- Charging contact of a driverless vehicle: a sprung tip of the dock presses on it with 100 N and passes up to 150 A.
- The vehicle may stop up to 80 mm off centre to either side.
- It lies in an insulating bed 8 mm deep and must stand proud of it. Neighbouring strips are 32 mm away, centre to centre.
- From behind, two M6 screws at ±70 mm reach 6.4 mm into it, and a copper post with an M10 stud, 8 mm long, enters at its middle.
- 60 a year.

Copper bar of 19.05 x 9.525 mm, sawn to 200 mm, does the job with no forming. The length gives the tip 100 mm to each side of centre for an error of 80.

The thickness is set by two things. The bar stands 1.5 mm out of its 8 mm bed, and it is deeper than the M10 stud's 8 mm, so nothing pokes through the contact face. The M6 screws end 3 mm below it.

At the M10 hole, (19.05 - 10) x 9.525 = 86 mm² of copper is left. Even if all 150 A passed there, it would be 1.7 A/mm², so the bar stays cool. The air gap to the next strip is 13 mm.

The three threads run right through, which makes tapping simple. Their mouths therefore show on the contact face, and a centred tip lands on the middle one, so contact there has to be tested.

CAD program (build123d, mm):

```python
"""Contact strip."""

from collections import namedtuple
from build123d import *

PITCH = {3: 0.5, 4: 0.7, 5: 0.8, 6: 1, 8: 1.25, 10: 1.5, 12: 1.75, 16: 2, 20: 2.5, 24: 3}  # ISO 261 coarse
CORE = {3: 2.5, 4: 3.3, 5: 4.2, 6: 5, 8: 6.8, 10: 8.5, 12: 10.2, 16: 14, 20: 17.5, 24: 21}
X, Y, Z = Vector(1, 0, 0), Vector(0, 1, 0), Vector(0, 0, 1)
Holes = namedtuple("Holes", "at d depth kind sink pitch", defaults=("through", None, None))  # kind: through, blind, tap, blind tap, ream, blind ream, mark (reamed to its floor); sink: counterbore (d, depth); pitch: if fine


def spot(point, way=Z, across=None):
    """A place whose z points along way."""
    return Plane(point, across or (Y if abs(way.X) > 0.9 else X), way).location


def spots(points, way=Z):
    return [spot(p, way) for p in points]


STRIP = (200, 19.05, 9.525)
STRIP_SCREWS = (-70, 70)
STRIP_TAPS = [Holes(spots([(x, 0, STRIP[2] / 2) for x in STRIP_SCREWS]), 6, STRIP[2], "tap"), Holes([Pos(0, 0, STRIP[2] / 2)], 10, STRIP[2], "tap")]


def outline(points):
    """A flat face through (x, y) corners."""
    return Face(Wire.make_polygon([Vector(*p) for p in points]))


def hole_depths(h):
    """How deep the full diameter and the drill's shoulder reach."""
    return h.depth, h.depth + {"blind tap": 2 * PITCH.get(h.d, 0), "blind ream": 2}.get(h.kind, 0)


def drill(*patterns):
    for h in patterns:
        full, drilled = hole_depths(h)
        r = {"blind tap": CORE.get(h.d, 0), "blind ream": h.d - 0.2}.get(h.kind, h.d) / 2
        mouth = [(h.sink[0] / 2, 0), (h.sink[0] / 2, -h.sink[1]), (h.d / 2, -h.sink[1])] if h.sink else [(h.d / 2, 0)]
        end = [(r, -full), (r, -drilled), (0, -drilled - 0.6 * r)] if drilled > full else [(0, -full - 0.6 * r * (h.kind in ("blind", "mark")))]
        with Locations(*h.at):
            add(Solid.revolve(outline([(u, 0, v) for u, v in [(0, 0), *mouth, (h.d / 2, -full), *end]]), 360, Axis.Z), mode=Mode.SUBTRACT)


with BuildPart() as p:
    Box(*STRIP)
    drill(*STRIP_TAPS)

result = p.part
```
